A portable robot is carried and set down many times a day. This part keeps its 0.9 kg battery in place and gives the plastic cover two side fixings.

Datum: x from the middle, y back from the chassis wall, z up from the battery's top.
- Battery: 178 mm wide, 35 mm high, from y 35.5 to 96.5, with its edges rounded to 2 mm. It lies on foam that must be squeezed by 1.5 mm. Its terminals are in front, at x ±70 and z -26.5.
- Chassis wall: M4 threads at x ±30, z 13.
- Cover: inner walls at x ±98.5; one M4 screw enters each side along x, at y 38.5, z 12.5, and needs a thread.
- Fuse holder: its ear takes an M4 stud at x -47, y 38.5.
- The battery must come out with hand tools.
- 200 needed each year.

One bent sheet can do all three jobs: hold the battery down, fence it in and carry the cover's threads. I take 2.28 mm 5052 aluminium, laser-cut and bent with an inside radius of one thickness.

The middle is an 80 mm wide plate that lies on the battery and presses it into the foam. A flange turned up in front takes the two wall screws. Four edges turn down 11 mm round the battery: a lip behind and a 28 mm tab ahead, each with 0.3 mm of play, and a 22 mm tab at each end with 0.5 mm. The front tab is narrow and leaves the terminals free.

Two 15 mm arms reach out to x ±98 and turn up. Each has a 5.4 mm hole for an M4 clinch nut. These holes are drilled after bending, so bend scatter does not move them. A 4 mm hole takes the pressed-in fuse stud.

CAD program (build123d, mm):

```python
"""Battery strap. Z = 0 is the battery's top, as in the brief, but the chassis wall's face lies at y = 10.04."""

from math import copysign, cos, radians, sin, tan
from build123d import *

TILT = 35  # the cover's frame leans forward by this angle
AXIS_Y, AXIS_Z = -113, 591
SLOPE = Vector(0, cos(radians(TILT)), sin(radians(TILT)))
COLUMN = Plane((0, AXIS_Y, AXIS_Z), x_dir=(-1, 0, 0), z_dir=SLOPE)  # the cover's frame, which places its side screws; the battery's top is at STRAP_Z in the robot
SIDES = (1, -1)
STEEL_T, STEEL_R = 2.28, 2.28  # sheet, here aluminium, and its bend radius
PLATE_T = 3.04
CLEAR = {3: 3.4, 4: 4.5, 5: 5.5, 6: 6.6}
CLINCH = {3: (4.2, 6.3, 1.5), 4: (5.4, 7.9, 2), 5: (6.4, 8.7, 2)}  # shank, body, height
BASE_X = 104
SIDE_SCREW_Z = 14.5
BASE_SCREW = -261
CHASSIS_Y = 7
TAB_INSET = 5.8
BATTERY = (178, 35, 61)
BATTERY_BACK = 106.5
BATTERY_FRONT = BATTERY_BACK - BATTERY[2]
STRAP_Z, STRAP_W, STRAP_SCREW, STRAP_LIP, STRAP_TAB = 373, 80, (30, 13), 11, 14
STRAP_END, END_PLAY = (64, 86), 0.5  # from and to, front to back, of the tab that folds down over each end of the battery
FUSE_STUD_X = -47


def outline(corners):
    """A face through corners (x, y), or (x, y, radius) where they are rounded."""
    ends = []
    for i, corner in enumerate(corners):
        p, r = Vector(*corner[:2]), corner[2] if len(corner) > 2 else 0
        a, b = ((Vector(*corners[k % len(corners)][:2]) - p).normalized() for k in (i - 1, i + 1))
        half = radians(a.get_angle(b)) / 2
        ends.append((p + a * r / tan(half), p + (a + b).normalized() * r * (1 / sin(half) - 1), p + b * r / tan(half)) if r else (p,))
    arcs = [Edge.make_three_point_arc(*e) for e in ends if len(e) == 3]
    lines = [Edge.make_line(p[-1], q[0]) for p, q in zip(ends, ends[1:] + ends[:1]) if (p[-1] - q[0]).length > 1e-6]
    face = Face(Wire(arcs + lines))
    return face if face.normal_at().Z > 0 else -face


def both_sides(half):
    return half + [(-c[0], *c[1:]) for c in half[::-1]]


def k_factor(t, r):
    return 0.38 if r <= t else 0.43 if r <= 3 * t else 0.5


def allowance(t, r, angle):
    return radians(abs(angle)) * (r + k_factor(t, r) * t)


def unfolded(t, r, legs, angles):
    """Where the bend lines and the far edge lie in the flat. Legs run between the sharp corners of the underside."""
    at, lines = legs[0], []
    for leg, angle in zip(legs[1:], angles):
        setback = (r + t * (angle > 0)) * tan(radians(abs(angle)) / 2)
        lines.append(at - setback + allowance(t, r, angle) / 2)
        at += allowance(t, r, angle) - 2 * setback + leg
    return *lines, at


def folded(blank, t, bends, base=(0, 0)):
    """The blank bent on its lines (from, to, angle, radius). The face that holds base stays flat; positive angles fold up."""
    zones = []
    for a, b, angle, r in bends:
        a, b = Vector(*a), Vector(*b)
        across = Vector(0, 0, 1).cross(b - a).normalized() * allowance(t, r, angle) / 2
        zones.append((outline([tuple(p)[:2] for p in (a - across, b - across, b + across, a + across)]), a, across, angle, r))
    panels, solids = list(blank.cut(*(z[0] for z in zones)).faces()), []

    def grow(panel, place, rest):
        panels.remove(panel)
        solids.append(place * Solid.extrude(panel, (0, 0, t)))
        met = [z for z in rest if panel.distance_to(z[0]) < 1e-4]
        for strip, a, across, angle, r in met:
            face = max(blank.intersect(strip).faces(), key=lambda f: f.area)
            child = next(p for p in panels if p.distance_to(face) < 1e-4)
            way = across.normalized() * copysign(1, (child.center() - a).dot(across))
            start, width = a - way * across.length, 2 * across.length
            hinge = Axis(start + Vector(0, 0, t + r if angle > 0 else -r), way.cross(Vector(0, 0, 1)))
            pivot = Pos(hinge.position) * Plane((0, 0, 0), z_dir=hinge.direction).location
            turn = lambda share: pivot * Rot(0, 0, angle * share) * pivot.inverse() * Pos(-way * width * share)
            first, last = (next(e for e in face.edges() if abs((e.center() - start).dot(way) - d) < 1e-4) for d in (0, width))
            if (first.center() + way * width - last.center()).length < 1e-4 and abs(first.length - last.length) < 1e-4:
                solids.append(place * Solid.revolve(Face.extrude(first, (0, 0, t)), abs(angle), hinge if angle > 0 else Axis(hinge.position, -hinge.direction)))
            else:
                ends = [sorted((e @ 0, e @ 1), key=hinge.direction.dot) for e in (first, last)]
                cuts = [(k / 2, [p + (q - p) * k / 2 for p, q in zip(*ends)]) for k in range(3)]
                solids.append(place * Solid.make_loft([turn(s) * Wire.make_polygon([p, q, q + (0, 0, t), p + (0, 0, t)]) for s, (p, q) in cuts]))
            grow(child, place * turn(1), [z for z in rest if z not in met])

    grow(next(p for p in panels if p.is_inside((*base, 0))), Location(), zones)
    return solids[0].fuse(*solids[1:]).clean()


def bores(places, d, along=(0, 0, 1), length=24):
    """Cutters for holes that are drilled after forming."""
    return [Solid.make_cylinder(d / 2, length, Plane(Vector(*p) - Vector(*along) * length / 2, z_dir=along)) for p in places]


STRAP_HOLE = COLUMN.from_local_coords((0, BASE_SCREW, SIDE_SCREW_Z))
STRAP_X, STRAP_ARM = BASE_X - TAB_INSET - 0.2, 15
STRAP_FRONT = CHASSIS_Y + PLATE_T
EAR_LINE, EAR_EDGE = unfolded(STEEL_T, STEEL_R, [STRAP_X, STRAP_HOLE.Z - STRAP_Z + 6.5], [90])
FLANGE_LINE, FLANGE_EDGE = (-v for v in unfolded(STEEL_T, STEEL_R, [-STRAP_FRONT, STRAP_SCREW[1] + 7], [90]))
LIP_LINE, LIP_EDGE = unfolded(STEEL_T, STEEL_R, [BATTERY_BACK + 0.3, STRAP_LIP], [-90])
TAB_LINE, TAB_EDGE = (-v for v in unfolded(STEEL_T, STEEL_R, [0.3 - BATTERY_FRONT, STRAP_LIP], [-90]))
END_LINE, END_EDGE = unfolded(STEEL_T, STEEL_R, [BATTERY[0] / 2 + END_PLAY, STRAP_LIP], [-90])
STRAP_BENDS = [((s * END_LINE, STRAP_END[0] - 1), (s * END_LINE, STRAP_END[1] + 1), -90, STEEL_R) for s in SIDES] + [
    ((-STRAP_TAB - 1, TAB_LINE), (STRAP_TAB + 1, TAB_LINE), -90, STEEL_R)] + [((s * EAR_LINE, STRAP_HOLE.Y - 10), (s * EAR_LINE, STRAP_HOLE.Y + 10), 90, STEEL_R) for s in SIDES] + [
    ((-STRAP_W / 2 - 1, line), (STRAP_W / 2 + 1, line), angle, STEEL_R) for line, angle in ((FLANGE_LINE, 90), (LIP_LINE, -90))]


def strap_blank():
    front, back = STRAP_HOLE.Y - STRAP_ARM / 2, STRAP_HOLE.Y + STRAP_ARM / 2
    x, notch = STRAP_W / 2, END_LINE - 12
    end_tab = [(notch, back, 3), (notch, STRAP_END[0], 3), *((END_EDGE, y, 3) for y in STRAP_END), (x, STRAP_END[1], 8)]
    half = [(x, FLANGE_EDGE, 4), (x, front, 8), (EAR_EDGE, front, 6), (EAR_EDGE, back, 6), *end_tab, (x, LIP_EDGE, 4)]
    with BuildSketch() as s:
        add(outline(both_sides(half)))
        with Locations([(side * STRAP_SCREW[0], FLANGE_EDGE + 7) for side in SIDES]):
            Circle(CLEAR[4] / 2, mode=Mode.SUBTRACT)
        add(outline(both_sides([(STRAP_TAB + 3, STRAP_FRONT + 12, 3), (STRAP_TAB + 3, TAB_LINE + 5.5, 1.4), (STRAP_TAB, TAB_LINE + 5.5, 1.4), (STRAP_TAB, TAB_EDGE, 2)])), mode=Mode.SUBTRACT)
        with Locations((0, BATTERY_BACK - 28)):
            RectangleRounded(50, 30, 8, mode=Mode.SUBTRACT)
    return s.face()


STRAP_NUTS = [(s, (s * (STRAP_X - STEEL_T), STRAP_HOLE.Y, STRAP_HOLE.Z - STRAP_Z)) for s in SIDES]
FUSE_STUD = (FUSE_STUD_X, STRAP_HOLE.Y)

with BuildPart() as p:
    add(folded(strap_blank(), STEEL_T, STRAP_BENDS, (STRAP_W / 2, STRAP_HOLE.Y)))
    add(bores([at for _, at in STRAP_NUTS], CLINCH[4][0], (1, 0, 0), 8), mode=Mode.SUBTRACT)
    with Locations(FUSE_STUD):
        Hole(4 / 2)

result = p.part
```
